- Pivot for one side of a robot's wrist, with a drive shaft running through it. Distances count outward from the wrist centre along the pivot's axis.
- Forearm wall: 53 to 60, bore 66; outside it a recess of 82.5 up to 68, with six M4 threads on a 74 circle.
- Wrist bearing: bore 60, from 25 to 35, then a 0.5 shim.
- Wrist seal: its lip runs on 66 diameter, between 43 and 49.
- Drive shaft: 8 mm, in two bearings of 22 outside, at 25 to 32 and 61.5 to 68.5. A pulley turns from 70 outward.
- Load: 1.2 kN on the wrist bearing.
- It sits at the end of a long arm, so weight counts. 800 a year.

Weight at the wrist costs torque in every axis behind it. In aluminium the piece weighs about 0.39 kg; in steel it would be 1.1. The load is small for its section: 1.2 kN on a sleeve of 60 outside and 22 inside. It is turned from 7075-T6 bar, and anodised, because a seal's lip would wear a groove into bare aluminium.

The outside steps from 59.99 for the wrist bearing to 65.97, which fits the forearm's bore and is also the seal's track. An 82 mm flange, 8 thick, fills the recess and takes the six M4 screws.

One straight bore of 22.03 holds both shaft bearings, which are bonded in, so they are in line. A lip with an 18 mm hole stops the outer bearing at 68.5. It ends at 69.5, half a millimetre short of the pulley.

The model, in build123d:

```python
"""Turn trunnion."""

import math
from functools import cache
from build123d import *

SLIP, CENTRING = 0.03, 0.01  # play in the forearm's bore and round the bonded bearings, and play in the wrist bearing
SHIM = 0.5
CLEARANCE = {3: 3.4, 4: 4.5, 5: 5.5, 6: 6.6, 8: 9, 10: 11, 12: 13.5, 16: 18}
COUNTERBORE = {3: 6.5, 4: 8, 5: 10, 6: 11, 8: 15, 10: 18}
WRIST_BEARING = (60, 78, 10)
SMALL_BEARING = (8, 22, 7)
FORE_Y = 68
LIP_Y = 68.5
LIP_D = 18
TRUNNION_D = 66
TRUNNION_FLANGE = 82
TRUNNION_PCD = 74
TRUNNION_Y = 60
WRIST_BEARING_Y = 25


def level(z):
    return Pos(0, 0, z)


def polar(radius, angle):
    return radius * math.cos(math.radians(angle)), radius * math.sin(math.radians(angle))


def around(at, pcd, angles, start=0):
    """Places on a bolt circle: so many evenly spaced, or at the angles listed."""
    angles = [start + 360 * k / angles for k in range(angles)] if isinstance(angles, int) else angles
    return [at * Pos(*polar(pcd / 2, a)) for a in angles]


def outline(*points):
    """A polygon; a third number rounds that corner."""
    with BuildSketch() as sketch:
        Polygon(*[p[:2] for p in points], align=None)
        for x, y, radius in (p for p in points if p[2:] > (0,)):
            fillet(sketch.vertices().sort_by_distance((x, y, 0))[0], radius)
    face = sketch.sketch.face()
    return face if face.normal_at().Z > 0 else -face


def spun(*points, at=Pos()):
    """A body of revolution from (radius, z) corners."""
    with BuildPart() as part:
        with BuildSketch(Plane.XZ):
            add(outline(*points))
        revolve(axis=Axis.Z)
    return part.part.moved(at)


def feature(part, kind, places, cutter, **sizes):
    places = places if isinstance(places, list) else [places]
    add([cutter.moved(at) for at in places], mode=Mode.SUBTRACT)
    vars(part).setdefault("features", []).append(dict(kind=kind, places=places, **sizes))


def finished(part):
    piece = part.part
    piece.features, piece.profile = vars(part).get("features", []), vars(part).get("profile")
    return piece


def plug(d, depth, rise=0.0):
    return Solid.make_cylinder(d / 2, depth + rise, Plane((0, 0, -depth)))


def drilled(part, at, d, depth, through=True, ream=False, rise=0):
    feature(part, "hole", at, plug(d, depth, rise), d=d, depth=depth, through=through, ream=ream, rise=rise)


def spot_faced(part, at, d, depth):
    feature(part, "counterbore", at, plug(d, depth), d=d, depth=depth, rise=0)


def cleared(part, at, m, depth, sunk=0, wide=0):
    """Clearance holes for screws of size m; sunk and wide: depth and, if it isn't the usual one, diameter of the counterbore."""
    if sunk:
        spot_faced(part, at, wide or COUNTERBORE[m], sunk)
    drilled(part, at, CLEARANCE[m], depth)


def turned(part, *points):
    """Revolves (diameter, z) corners about Z; a third number chamfers that corner."""
    corner = [Vector(p[0] / 2, p[1]) for p in points]
    part.profile = []
    for k, p in enumerate(points):
        ends = [corner[k] + (corner[n] - corner[k]).normalized() * p[2] for n in (k - 1, (k + 1) % len(points))] if len(p) > 2 else [corner[k]]
        part.profile += [(round(e.X, 4), round(e.Y, 4)) for e in ends]
    add(spun(*part.profile))


SMALL_SEAT = SMALL_BEARING[1] + SLIP


def trunnion_outside(top):
    seat, ring, fork = WRIST_BEARING_Y + WRIST_BEARING[2] + SHIM, WRIST_BEARING[0] - CENTRING, TRUNNION_D - SLIP
    return (ring, WRIST_BEARING_Y, 0.5), (ring, seat), (fork, seat, 0.5), (fork, TRUNNION_Y), (TRUNNION_FLANGE, TRUNNION_Y, 0.3), (TRUNNION_FLANGE, top, 0.3)


BEARING_LIP = (30, FORE_Y), (30, LIP_Y + 1, 0.3), (LIP_D, LIP_Y + 1), (LIP_D, LIP_Y), (SMALL_SEAT, LIP_Y)


@cache
def make_turn_trunnion():
    """Carries a wrist bearing, and the drive shaft that runs into the wrist."""
    with BuildPart() as part:
        turned(part, (SMALL_SEAT, WRIST_BEARING_Y, 0.5), *trunnion_outside(FORE_Y), *BEARING_LIP)
        cleared(part, around(level(FORE_Y), TRUNNION_PCD, 6), 4, FORE_Y - TRUNNION_Y)
    return finished(part)


result = make_turn_trunnion()
```
